Two AA cells (up to 14.5 x 50.5 mm) lie side by side, head to tail, on a toy car's deck. Pupils swap them by hand. 50,000 holders a year.

Datum: the holder's underside, at its middle, x rearward. It sits on a 44 x 20 tape pad. Eye stalks stand from x = -29 forwards, wheels beyond y = ±22, and a post's rod from x = 43. The post's foot begins at x = 36.5 and rises to 4 mm.

The contacts are 0.3 mm plates with 0.8 mm studs, centred on cell axes 15.6 mm apart. One plate, 24.6 wide, goes in at the front from above. Two, 9 wide, go in at the rear from below, with 2.6 mm tags leading rearward. The spring at each minus pole needs about 3 mm when fitted.

A slide switch mounts behind the cells, knob up. Its flange is 19.5 x 5.4 with 2.2 mm holes 15 apart; its body is 10.5 x 5.4, with pins reaching 7 mm below the flange.

Cell, spring, stud and two plates add up to about 55 mm, so the bay is 55.1 long inside a tray of 57.5 x 32.5 mm. I injection-mould it in ABS, which is springy enough for snap fingers and can be heat-staked.

Four fingers, 7 mm wide, reach 1.1 mm over the cells. Windows in the floor let the mould form their undersides without slides. A divider 1 mm thick fits the 1.1 mm gap between the largest cells and keeps each one under its own two fingers.

The end walls have tapered grooves that grip the plates' edges. Guides stand 1.5 mm in front of the wall, so the studs lie 0.4 mm behind them. A cell's pip reaches its stud, but the flat end of a reversed cell stops on the guides. A plain floor would lack the polarity and cell marks that a toy with replaceable cells must carry, and pupils would have to guess which way each cell goes. So each cell's place has a + and a −, the − towards its spring (at the front for the cell at y = -7.8, at the rear for the one at y = 7.8), and "AA 1.5 V" between them, 3 mm high. With two cells their shape must be shown too, so an outline of the cell, at 0.6 of its size, frames these marks. All are sunk 0.3 mm into the 1 mm floor, as raised ones would lift the cells.

The switch hangs in a shelf 7.2 mm up, which clears the post's foot and gives the pins room. Two 2 mm pegs pass through its flange and are staked, which saves two screws.

The model, in FreeCAD:

```python
"""Cell holder. An open tray for two cells, with a shelf for the switch. Origin: the middle of its underside."""

import FreeCAD as App
import Part
from FreeCAD import Vector
from math import radians, sqrt, tan

DRAFT, FINE_DRAFT = 1, 0.6
CELL_D = 14.3
CELL_Y = 7.8
HOLDER_L = 57.5
HOLDER_W = 32.5
HOLDER_H = 6.5
HOLDER_WALL, HOLDER_SIDE, HOLDER_FLOOR = 1.2, 1.1, 1
END_H, END_SHOULDER, GUIDE_T, GUIDE_LAP = 13, 5, 1.5, 0.8
FINGER_W, FINGER_X, FINGER_H, FINGER_BARB = 7, 11.7, 12.8, 1.1  # cells of 14 to 14.5 lift out with 4 to 7.5 N
DIVIDER_L, DIVIDER_T, DIVIDER_H, DIVIDER_ROOT, DIVIDER_KNEE = 46, 1, 12.4, 2, 6  # keeps each cell under its own fingers
SHELF_L, SHELF_W, SHELF_Z, SHELF_T, SHELF_BLEND = 8.5, 21, 7.2, 1.4, 1.2
PEG_D, PEG_HEAD_D, PEG_HEAD_H = 2, 3.2, 1.4
MARK_L, MARK_W, MARK_PIP_L, MARK_PIP_W = 29.5, 8.6, 0.7, 3.1  # the outline of an AA cell, at 0.6 of its size
MARK_H, MARK_X, MARK_LINE, MARK_DEPTH, MARK_FONT = 3, 12, 0.5, 0.3, 4.2  # this font size gives capitals 3 high
CELL_Z = HOLDER_FLOOR + CELL_D / 2
FINGER_TIP_Z = CELL_Z + sqrt((CELL_D / 2 + 0.05) ** 2 - (CELL_D / 2 - FINGER_BARB) ** 2)
BAY_L = HOLDER_L - 2 * HOLDER_WALL
CONTACT_T = 0.3
CONTACT_W = 9
CONTACT_GRIP = 0.2
BARB_H = 0.25
BRIDGE_W = 2 * CELL_Y + CONTACT_W
TAG_W = 2.6
TAG_Z = 0.7
SPRING_D = 5
SPRING_FREE = 7.3
FLANGE_W = 5.4
FLANGE_T = 0.4
FLANGE_PITCH = 15
SWITCH_L = 10.5
SWITCH_DX = HOLDER_L / 2 + 3.6
Z_AXIS = Vector(0, 0, 1)


def slope(angle):
    return tan(radians(angle))


def polygon(points):
    """A closed wire through the points."""
    return Part.makePolygon(points + [points[0]])


def prism(points, direction):
    return Part.Face(polygon(points)).extrude(direction)


def rectangle(length, width, z, y=0):
    """A level rectangle, centred on x = 0 and the given y."""
    a, b = length / 2, width / 2
    return polygon([Vector(-a, y - b, z), Vector(a, y - b, z), Vector(a, y + b, z), Vector(-a, y + b, z)])


def rounded_rectangle(length, width, radius, z):
    x, y = length / 2 - radius, width / 2 - radius
    centres = ((x, y), (-x, y), (-x, -y), (x, -y))
    arcs = [Part.makeCircle(radius, Vector(cx, cy, z), Z_AXIS, 90 * i, 90 * i + 90) for i, (cx, cy) in enumerate(centres)]
    edges = []
    for i, arc in enumerate(arcs):
        following = arcs[(i + 1) % 4]
        edges += [arc, Part.makeLine(arc.valueAt(arc.LastParameter), following.valueAt(following.FirstParameter))]
    return Part.Wire(edges)


def finger_window():
    """The room under a finger of the holder, through which the mould forms its barb."""
    y, grow = HOLDER_W / 2 - HOLDER_SIDE - 1, 2 * CELL_Z * slope(FINE_DRAFT)
    return Part.makeLoft([rectangle(FINGER_W + grow, 2 + grow, 0, y), rectangle(FINGER_W, 2, CELL_Z, y)], True, True)


def outward_arc(low, high, radius):
    """An arc in a plane across the holder, from its low end to its high end, that bows towards +y."""
    half = (high - low) * 0.5
    sagitta = radius - sqrt(radius**2 - half.Length**2)
    middle = low + half + Vector(0, half.z, -half.y).normalize() * sagitta
    return Part.Arc(low, middle, high).toShape()


def smooth_curve(points):
    """One curve made of parabolas; the points are by turns on the curve and at the crossing of its tangents."""
    knots = [0.0, 1.0]
    for i in range(2, len(points) - 1, 2):
        ratio = (points[i + 1] - points[i]).Length / (points[i] - points[i - 1]).Length
        knots.append(knots[-1] + (knots[-1] - knots[-2]) * ratio)
    poles = [points[0]] + points[1::2] + [points[-1]]
    curve = Part.BSplineCurve()
    curve.buildFromPolesMultsKnots(poles, [3] + [1] * (len(knots) - 2) + [3], knots, False, 2)
    return curve.toShape()


def lettering():
    """The solids of the text AA 1.5 V, sunk into the floor and centred on the origin."""
    unit = MARK_FONT / 2048  # the letters are drawn on a grid of 2048 to the font size
    depth = Vector(0, 0, MARK_DEPTH)

    def place(x, points):
        return [Vector((x + px - 4409.5) * unit, (py - 709) * unit, HOLDER_FLOOR - MARK_DEPTH) for px, py in points]

    letters = []
    for x in (0, 1458):
        a = prism(place(x, [(586, 1493), (815, 1493), (1384, 0), (1174, 0), (1038, 383), (365, 383), (229, 0), (16, 0)]), depth)
        letters.append(a.cut(prism(place(x, [(700, 1294), (426, 551), (975, 551)]), depth)))
    letters.append(prism(place(3510, [(254, 170), (584, 170), (584, 1309), (225, 1237), (225, 1421), (582, 1493),
                                      (784, 1493), (784, 170), (1114, 170), (1114, 0), (254, 0)]), depth))
    letters.append(prism(place(4813, [(219, 254), (430, 254), (430, 0), (219, 0)]), depth))
    flag = place(5464, [(221, 743), (221, 1493), (1014, 1493), (1014, 1323), (406, 1323), (406, 957)])
    outer = place(5464, [(406, 957), (450, 972), (494, 979.5), (538, 987), (582, 987), (832, 987), (978, 850), (1124, 713),
                         (1124, 479), (1124, 238), (974, 104.5), (824, -29), (551, -29), (457, -29), (359.5, -13),
                         (262, 3), (158, 35)])
    inner = place(5464, [(158, 238), (248, 189), (344, 165), (440, 141), (547, 141), (720, 141), (821, 232), (922, 323),
                         (922, 479), (922, 635), (821, 726), (720, 817), (547, 817), (466, 817), (385.5, 799),
                         (305, 781), (221, 743)])
    five = Part.Wire(Part.makePolygon(flag).Edges
                     + [smooth_curve(outer), Part.makeLine(outer[-1], inner[0]), smooth_curve(inner)])
    letters.append(Part.Face(five).extrude(depth))
    letters.append(prism(place(7418, [(586, 0), (16, 1493), (227, 1493), (700, 236), (1174, 1493), (1384, 1493), (815, 0)]), depth))
    return letters


def mark(x, y, length, width):
    """A rectangle sunk into the floor, centred on x, y."""
    return Part.makeBox(length, width, MARK_DEPTH, Vector(x - length / 2, y - width / 2, HOLDER_FLOOR - MARK_DEPTH))


staked = True  # the pegs as they are once the switch is fitted; False gives the straight pegs that are moulded

inner_y, shelf_top, window = HOLDER_W / 2 - HOLDER_SIDE, SHELF_Z + SHELF_T, finger_window()
inset = HOLDER_H * slope(FINE_DRAFT)
holder = Part.makeLoft([rounded_rectangle(HOLDER_L - 2 * inset, HOLDER_W - 2 * inset, 0.6 - inset, 0),
                        rounded_rectangle(HOLDER_L, HOLDER_W, 0.6, HOLDER_H)], True, True)
inset = (HOLDER_H - HOLDER_FLOOR) * slope(FINE_DRAFT)
holder = holder.cut(Part.makeLoft([rectangle(BAY_L - 2 * inset, 2 * inner_y - 2 * inset, HOLDER_FLOOR),
                                   rectangle(BAY_L, 2 * inner_y, HOLDER_H)], True, True))

# End walls with sloping shoulders, thick enough to guide the contacts
y = HOLDER_W / 2 - 0.6
gable = [(-y, HOLDER_FLOOR), (y, HOLDER_FLOOR), (y, HOLDER_H), (y - 0.6, END_H - 2.6), (y - END_SHOULDER, END_H),
         (END_SHOULDER - y, END_H), (0.6 - y, END_H - 2.6), (-y, HOLDER_H)]
end = prism([Vector(HOLDER_L / 2 + 1, py, pz) for py, pz in gable], Vector(-HOLDER_WALL - GUIDE_T - 2, 0, 0))
end = end.makeFillet(2.5, [e for e in end.Edges if e.BoundBox.XLength > 1 and e.CenterOfMass.z > HOLDER_H + 1])
back, front = HOLDER_L / 2, BAY_L / 2 - GUIDE_T
side = [(front, HOLDER_FLOOR), (back - 0.3, HOLDER_FLOOR), (back, HOLDER_H), (back - 0.1, END_H), (front + 0.15, END_H)]
end = end.common(prism([Vector(px, -HOLDER_W, pz) for px, pz in side], Vector(0, 2 * HOLDER_W, 0)))
holder = holder.fuse([end, end.rotated(Vector(), Z_AXIS, 180)])

# Tapered grooves that grip the contacts' edges: the bridge goes in from above, the end contacts from below
for x, y, width in ((-BAY_L / 2, 0, BRIDGE_W), (BAY_L / 2, -CELL_Y, CONTACT_W), (BAY_L / 2, CELL_Y, CONTACT_W)):
    inward = -1 if x > 0 else 1
    sections = []
    for height in (0, END_H):
        grow = height * slope(FINE_DRAFT)
        grip, gap = (width - CONTACT_GRIP) / 2 + grow, width / 2 - GUIDE_LAP + grow
        near, far = CONTACT_T + grow, GUIDE_T + 1 + grow
        points = [(-grow, -grip), (near, -grip), (near, -gap), (far, -gap), (far, gap), (near, gap), (near, grip), (-grow, grip)]
        sections.append(polygon([Vector(x + inward * px, y + inward * py, HOLDER_FLOOR + height) for px, py in points]))
    holder = holder.cut(Part.makeLoft(sections, True, True))
holder = holder.removeSplitter()
openings = []
for y in (-CELL_Y, CELL_Y):
    guide, spring = [Part.makeBox(length, width, HOLDER_FLOOR, Vector(BAY_L / 2 - length, y - width / 2, 0))
                     for length, width in ((GUIDE_T, CONTACT_W + 2 * BARB_H), (SPRING_FREE + 1, SPRING_D + 1))]
    width = TAG_W + 0.6
    tag = Part.makeBox(2 * HOLDER_WALL, width, TAG_Z + CONTACT_T, Vector(BAY_L / 2, y - width / 2, 0))
    openings.append(guide.fuse([spring, tag]).removeSplitter())

# The divider between the cells rises to the fingers' barbs, and its root spreads into the corner under them
taper = (DIVIDER_H - DIVIDER_KNEE) / 2 * slope(FINE_DRAFT)
half = [(DIVIDER_ROOT / 2, HOLDER_FLOOR), (DIVIDER_T / 2 + taper, DIVIDER_KNEE), (DIVIDER_T / 2 - taper, DIVIDER_H)]
profile = half + [(-py, pz) for py, pz in reversed(half)]
divider = prism([Vector(-DIVIDER_L, py, pz) for py, pz in profile], Vector(2 * DIVIDER_L, 0, 0))
inset = DIVIDER_H * slope(DRAFT)
side = [(-DIVIDER_L / 2, HOLDER_FLOOR), (DIVIDER_L / 2, HOLDER_FLOOR),
        (DIVIDER_L / 2 - inset, HOLDER_FLOOR + DIVIDER_H), (inset - DIVIDER_L / 2, HOLDER_FLOOR + DIVIDER_H)]
divider = divider.common(prism([Vector(px, -HOLDER_W / 2, pz) for px, pz in side], Vector(0, HOLDER_W, 0)))
holder = holder.fuse(divider)

# Fingers that snap over the cells, each above a window in the floor
tip_y, tip_z = CELL_Y + CELL_D / 2 - FINGER_BARB, FINGER_TIP_Z
x = -FINGER_W / 2
root = [Vector(x, inner_y, CELL_Z), Vector(x, inner_y, HOLDER_H), Vector(x, HOLDER_W / 2 - 0.05, HOLDER_H)]
tip = [Vector(x, tip_y + 1.3, FINGER_H), Vector(x, tip_y + 0.3, FINGER_H), Vector(x, tip_y, tip_z)]
edges = Part.makePolygon(root).Edges + [outward_arc(root[-1], tip[0], 22)]
edges += Part.makePolygon(tip).Edges + [outward_arc(root[0], tip[-1], CELL_D / 2)]
finger = Part.Face(Part.Wire(edges)).extrude(Vector(FINGER_W, 0, 0))
fingers, windows = [], []
for angle in (0, 180):
    for x in (-FINGER_X, FINGER_X):
        fingers.append(finger.translated(Vector(x, 0, 0)).rotated(Vector(), Z_AXIS, angle))
        windows.append(window.translated(Vector(x, 0, 0)).rotated(Vector(), Z_AXIS, angle))
holder = holder.fuse(fingers).cut(windows)

# Marks sunk into the floor under each cell: its outline, + at its pip, - at its spring, and its size and voltage
marks = []
letters = lettering()
for y, pip in ((-CELL_Y, 1), (CELL_Y, -1)):
    outline = mark(0, y, MARK_L, MARK_W).fuse(mark(pip * MARK_L / 2, y, 2 * MARK_PIP_L, MARK_PIP_W))
    marks.append(outline.cut(mark(0, y, MARK_L - 2 * MARK_LINE, MARK_W - 2 * MARK_LINE)).removeSplitter())
    marks += [letter.translated(Vector(0, y, 0)) for letter in letters]
    plus = mark(pip * MARK_X, y, MARK_H, MARK_LINE).fuse(mark(pip * MARK_X, y, MARK_LINE, MARK_H))
    marks += [plus.removeSplitter(), mark(-pip * MARK_X, y, MARK_H, MARK_LINE)]
holder = holder.cut(marks)

# Switch shelf
x, width = HOLDER_L / 2 - 0.1, SHELF_W + 2 * SHELF_BLEND + 0.4
shelf = Part.makeBox(SHELF_L + 0.1, SHELF_W, SHELF_T, Vector(x, -SHELF_W / 2, SHELF_Z))
shelf = shelf.fuse(Part.makeBox(0.5, width, SHELF_T, Vector(x - 0.5, -width / 2, SHELF_Z))).removeSplitter()
shelf = shelf.makeFillet(SHELF_BLEND, [e for e in shelf.Edges if e.BoundBox.ZLength > SHELF_T / 2
                                       and abs(e.CenterOfMass.y) < SHELF_W / 2 + 0.1 and e.CenterOfMass.x < HOLDER_L / 2])
shelf = shelf.makeFillet(1.5, [e for e in shelf.Edges if e.BoundBox.ZLength > SHELF_T / 2
                               and e.CenterOfMass.x > HOLDER_L / 2 + SHELF_L - 0.1])
length, width = FLANGE_W + 0.2, SWITCH_L + 0.3
shelf = shelf.cut(Part.makeBox(length, width, SHELF_T, Vector(SWITCH_DX - length / 2, -width / 2, SHELF_Z)))
holder = holder.fuse(shelf)
crown_d = 0.6 * PEG_HEAD_D
for y in (-FLANGE_PITCH / 2, FLANGE_PITCH / 2):
    foot = Vector(SWITCH_DX, y, shelf_top)
    if staked:
        peg = Part.makeCylinder(PEG_D / 2, FLANGE_T, foot)
        peg = peg.fuse(Part.makeCone(PEG_HEAD_D / 2, crown_d / 2, PEG_HEAD_H, foot + Vector(0, 0, FLANGE_T)))
    else:
        head = PEG_HEAD_H * (PEG_HEAD_D**2 + PEG_HEAD_D * crown_d + crown_d**2) / (3 * PEG_D**2)
        peg = Part.makeCylinder(PEG_D / 2, FLANGE_T + head, foot)
    holder = holder.fuse(peg)

result = holder.cut(openings)
Part.show(result)
```
